- Four of these per boat, 800 a year, carry two tipping bait trays. One piece must serve at the front and the aft end of a tray.
- Datum: the hinge axis, at the middle of the block's length along it.
- Front: a driven 6 mm shaft end enters from one side and a 6 mm rod end from the other, each 10 mm deep. Both have a flat, 2.5 mm from the axis, and must turn with the block.
- Aft: the rod enters in the same way. From the other side comes a fixed brass pin of 5.94 mm, on which the block turns.
- The tray's flat floor lies 6 mm above the axis. Its M3 screws come from above, 16 and 25 mm inboard.
- The recess floor is 16 mm below the axis.
- Torque is 0.55 N m loaded and 1.8 N m if the drive stalls. The tray turns outward by 110°.
- Open to lake water and grit.

One symmetrical block covers both ends. A 6 mm bore runs right through its 24 mm length, so 10 mm of shaft and 10 mm of rod or pin fit with 4 mm between them.

Two M4 threads, 6 mm to either side of the middle, meet the flats. They enter through a face slanted at 45°, 8 mm from the axis, which gives up to 8 − 3 = 5 mm of thread. The hole cuts the block's lower corner, so about 3.5 mm of that is full all round. That face looks down and inboard when the tray is shut and turns upward when it is tipped, so a key reaches it. On the aft block, the thread over the pin serves for grease.

A 6 mm thick arm reaches 29 mm inboard under the tray and holds both M3 threads at full thickness. Below the axis the body is only 6 mm deep.

The profile and bore are milled on end from 6061 bar, then the cross holes are tapped in a jig. Black anodising helps to protect the bore that turns on the pin.

CAD program (CadQuery, mm):

```python
"""Hinge block."""

import math
import cadquery as cq

LEAD_IN = 0.3
ROD_D = 6
BLOCK_W = 24
BLOCK_R = 6
BLOCK_L = 29
BLOCK_T = 6
BLOCK_SCREWS, BLOCK_SET_Y, BLOCK_FACE = (-16, -25), 6, 8


def block_body():
    """About the rod, x outboard, y up; the slanted face takes the set screws."""
    reach, under = BLOCK_FACE * math.sqrt(2), BLOCK_R - BLOCK_T
    return (
        cq.Workplane("XY", origin=(0, 0, -BLOCK_W / 2))
        .moveTo(0, -BLOCK_R)
        .threePointArc((BLOCK_R, 0), (0, BLOCK_R))
        .lineTo(-BLOCK_L, BLOCK_R)
        .lineTo(-BLOCK_L, under)
        .lineTo(-reach - under, under)
        .lineTo(BLOCK_R - reach, -BLOCK_R)
        .close()
        .extrude(BLOCK_W)
        .edges(cq.selectors.NearestToPointSelector((-reach - under, under, 0)))
        .fillet(6)
        .faces("<X")
        .edges("|Z")
        .fillet(1)
    )


set_screws = (
    cq.Workplane(cq.Plane(origin=(0, 0, 0), xDir=(0, 0, 1), normal=(-1, -1, 0)))
    .pushPoints([(BLOCK_SET_Y, 0), (-BLOCK_SET_Y, 0)])
    .circle(2)
    .extrude(BLOCK_FACE + 1)
)
taps = (
    cq.Workplane("XZ", origin=(0, BLOCK_R, 0))
    .pushPoints([(x, 0) for x in BLOCK_SCREWS])
    .circle(1.5)
    .extrude(BLOCK_T + 1)
)

block = (
    block_body()
    .faces(">Z")
    .workplane(origin=(0, 0, 0))
    .cskHole(ROD_D, ROD_D + 2 * LEAD_IN, 90)
    .faces("<Z")
    .workplane(origin=(0, 0, 0))
    .cskHole(ROD_D, ROD_D + 2 * LEAD_IN, 90)
    .cut(set_screws)
    .cut(taps)
)

result = block
```
